One of the two propeller types on a toy quadcopter; this type turns clockwise seen from above. Heights are from the motor's face.
- Lifts 0.086 N in hover at about 14,000 rpm with no more than 0.6 mN m, and runs up to 20,000 rpm.
- Shaft: 1 mm across, plain, 5 mm tall. A fixed boss round it, 2.5 mm across, is 0.5 mm high; the shell round the motor reaches 0.7 mm.
- A guard comes within 32.4 mm of the axis, between 5 and 7.2 mm height.
- Pushed on and pulled off by hand, with no tool or loose part, and always to the same height.
- Its arms on the craft bear one raised dot; the other type's bear two. The user must be able to match them.
- Survives striking furniture.
- The maker's moulds need about 0.7 mm of thickness to fill long blades.
- 200,000 a year.

Blades that hit furniture should flex, so I mould the propeller in polypropylene, hub and blades in one. At 55 mm across, it clears the guard by 4.9 mm. Its three blades have a chord of about 8 mm at their widest and flatten from 27 degrees near the hub to 9 at the tip, because the tip moves faster. They are cambered, with a round nose and a 0.2 mm trailing edge. Most of the outer half is 0.75 mm thick so that it fills, which costs some drag.

The bore has three flats, 0.08 mm tight on the shaft. The plastic beds in at three places, so the hub isn't stretched all round and should still come off by hand. The bore is 3.9 mm deep: the shaft's end is the stop and holds the hub 0.6 mm above the motor's boss. One raised pip on each blade matches the arm's dot.

The part in CadQuery (millimetres):

```python
"""Clockwise propeller.

z = 0 is the underside of the hub, 1.1 mm above the motor's face. HUB_Z, MOTOR_SEAT and MOTOR_TOP are heights above the ground
that the craft stands on.
"""

import math
from itertools import accumulate
import cadquery as cq

CLOCKWISE, ANTICLOCKWISE = -1, 1
ABOVE, BELOW = 1, -1
DRAFT = 2
BOSS_DRAFT = 0.7
LEAD_IN = 0.3
MOTOR_L = 16
SHAFT_D = 1
SHAFT_OUT = 5
MOTOR_SEAT = 2.7
MOTOR_TOP = MOTOR_SEAT + MOTOR_L
HUB_Z, HUB_D, HUB_H, HUB_FOOT_D, HUB_CROWN_D = 19.8, 3.6, 7.5, 3.4, 3
HUB_BORE, HUB_GRIP = 1.2, 0.08  # three flats in the bore grip the shaft by so much across
HUB_BORE_DEPTH = MOTOR_TOP + SHAFT_OUT - HUB_Z  # the shaft's end stops the hub 0.6 clear of the motor
DIMPLE_D, DIMPLE_DEPTH = 1.2, 2.2
BLADES, BLADE_Z, BLADE_BAND, BLADE_CAMBER = 3, 5.1, 1.4, 0.04
BLADE_EDGE = 0.2  # the land at the trailing edge
AEROFOIL = [(0.03, 0.6), (0.12, 0.9), (0.33, 1), (0.6, 0.95), (0.84, 0.76)]  # share of the chord, share of the thickness
BLADE = [  # radius, leading edge, trailing edge, blade angle, and the least thickness that PP fills
    (1, 1.2, -1.1, 30, 1.2),
    (4, 1.6, -2.6, 27, 1.05),
    (9, 2.1, -5.7, 21, 0.85),
    (13, 2.3, -5.6, 18, 0.8),
    (18, 2.3, -4.9, 14, 0.75),
    (23, 2.1, -3.9, 11, 0.75),
    (25.5, 1.8, -3.1, 10, 0.75),
    (26.9, 1.1, -2.1, 9, 0.7),
    (27.5, 0.3, -1.0, 9, 0.6),
]
PIPS = {CLOCKWISE: 1, ANTICLOCKWISE: 2}
PIP_D = 0.9
PIP_H = 0.2
PIP_PITCH = 1.6
BLADE_PIP_R = 6


def tan(degrees):
    return math.tan(math.radians(degrees))


def row_at(rows, x):
    """The row at x, on curves that pass through the given rows and never overshoot them."""
    rates = [[(q - p) / (b[0] - a[0]) for p, q in zip(a, b)] for a, b in zip(rows, rows[1:])]
    inner = [[2 * p * q / (p + q) if p * q > 0 else 0 for p, q in zip(a, b)] for a, b in zip(rates, rates[1:])]
    slopes = [rates[0], *inner, rates[-1]]
    k = max(0, min(sum(row[0] <= x for row in rows) - 1, len(rows) - 2))
    h = rows[k + 1][0] - rows[k][0]
    t = (x - rows[k][0]) / h
    return [
        (1 + 2 * t) * (1 - t) ** 2 * a + t * (1 - t) ** 2 * h * p + t * t * (3 - 2 * t) * b + t * t * (t - 1) * h * q
        for a, b, p, q in zip(rows[k], rows[k + 1], slopes[k], slopes[k + 1])
    ]


def stations(rows, start, end, count):
    """Places from start to end, evenly spaced along the outline that the rows draw."""
    fine = [row_at(rows, start + (end - start) * k / 300) for k in range(301)]
    run = [0, *accumulate(math.dist(a[:3], b[:3]) for a, b in zip(fine, fine[1:]))]
    along = [(length, row[0]) for length, row in zip(run, fine)]
    return [row_at(along, run[-1] * k / (count - 1))[1] for k in range(count)]


def cone(d0, d1, z0, z1):
    """A lead-in, d0 across at z0 and d1 at z1."""
    return cq.Solid.makeCone(d0 / 2, d1 / 2, abs(z1 - z0), cq.Vector(0, 0, z0), cq.Vector(0, 0, z1 - z0))


def post(d, z0, z1):
    """A round boss or hole, d across at z0, that widens by its draft toward z1."""
    return cone(d, d + 2 * tan(BOSS_DRAFT) * abs(z1 - z0), z0, z1)


def pip():
    """It stands on z = 0, and its root reaches into the wall."""
    return cone(PIP_D + PIP_H, PIP_D - PIP_H, -PIP_H / 2, PIP_H)


def camber_point(r, share, sense):
    """The middle of the blade's thickness at radius r, that share of the chord behind the leading edge."""
    _, lead, trail, angle, _ = row_at(BLADE, r)
    y, bow = lead + share * (trail - lead), 4 * share * (1 - share) * BLADE_CAMBER * (lead - trail)
    return cq.Vector(r, sense * y, BLADE_Z + y * tan(angle) + bow)


BLADE_STATIONS = stations(BLADE, BLADE[0][0], BLADE[-1][0], 18)


def blade(sense):
    """A cambered aerofoil, with a round nose and a tapered tail."""
    sections = []
    for r in BLADE_STATIONS:
        thick = [*((share, full * row_at(BLADE, r)[4]) for share, full in AEROFOIL), (1, BLADE_EDGE)]
        top, under = ([camber_point(r, share, sense) + cq.Vector(0, 0, side * t / 2) for share, t in thick] for side in (ABOVE, BELOW))
        nose, steps = camber_point(r, 0, sense), [0, *(math.sqrt(share) for share, _ in thick)]
        skins = []
        for side, points in ((ABOVE, top), (BELOW, under)):
            ways = [cq.Vector(0, 0, side * thick[0][1] / 2 / steps[1]), (points[-1] - points[-2]) * (1.1 / (1 - steps[-2]))]
            skins.append(cq.Edge.makeSpline([nose, *points], tangents=ways, parameters=steps, scale=False))
        sections.append(cq.Wire.assembleEdges([skins[0], cq.Edge.makeLine(top[-1], under[-1]), skins[1]]))
    return cq.Solid.makeLoft(sections)


sense = CLOCKWISE

crown, shoulder = (HUB_CROWN_D / 2, HUB_H), (HUB_D / 2, BLADE_Z + BLADE_BAND)

# The crown's arc leaves the shoulder at the draft angle
inward, rise = shoulder[0] - crown[0], crown[1] - shoulder[1]
bulge = tan((math.degrees(math.atan2(inward, rise)) - DRAFT) / 2) / 2
arc_middle = ((shoulder[0] + crown[0]) / 2 + bulge * rise, (shoulder[1] + crown[1]) / 2 + bulge * inward)

prop = (
    cq.Workplane("XZ")
    .moveTo(0, 0)
    .lineTo(HUB_FOOT_D / 2, 0)
    .lineTo(HUB_D / 2, BLADE_Z - BLADE_BAND)
    .lineTo(*shoulder)
    .threePointArc(arc_middle, crown)
    .lineTo(0, HUB_H)
    .close()
    .revolve(360, (0, 0, 0), (0, 1, 0))
)

marked_blade = cq.Workplane(obj=blade(sense))
for k in range(PIPS[sense]):
    r = BLADE_PIP_R + k * PIP_PITCH
    crest = camber_point(r, AEROFOIL[2][0], sense) + cq.Vector(0, 0, row_at(BLADE, r)[4] / 2)
    tilted_pip = cq.Workplane(obj=pip()).rotate((0, 0, 0), (1, 0, 0), sense * row_at(BLADE, r)[3])
    marked_blade = marked_blade.union(tilted_pip.translate(crest))

for k in range(BLADES):
    prop = prop.union(marked_blade.rotate((0, 0, 0), (0, 0, 1), k * 360 / BLADES))

# Press fit on the motor's 1 mm shaft: it beds into three flats, so the hub isn't stretched all round
flats = cq.Workplane("XY").polygon(3, 2 * (SHAFT_D - HUB_GRIP)).extrude(HUB_BORE_DEPTH)  # a triangle is twice as far across its corners
bore = cq.Workplane("XY").circle(HUB_BORE / 2).extrude(HUB_BORE_DEPTH).intersect(flats)

result = (
    prop.cut(bore)
    .cut(cq.Workplane(obj=cone(HUB_BORE + LEAD_IN, HUB_BORE - 2 * LEAD_IN, 0, 1.5 * LEAD_IN)))
    .cut(cq.Workplane(obj=post(DIMPLE_D, HUB_H - DIMPLE_DEPTH, HUB_H)))
)
```
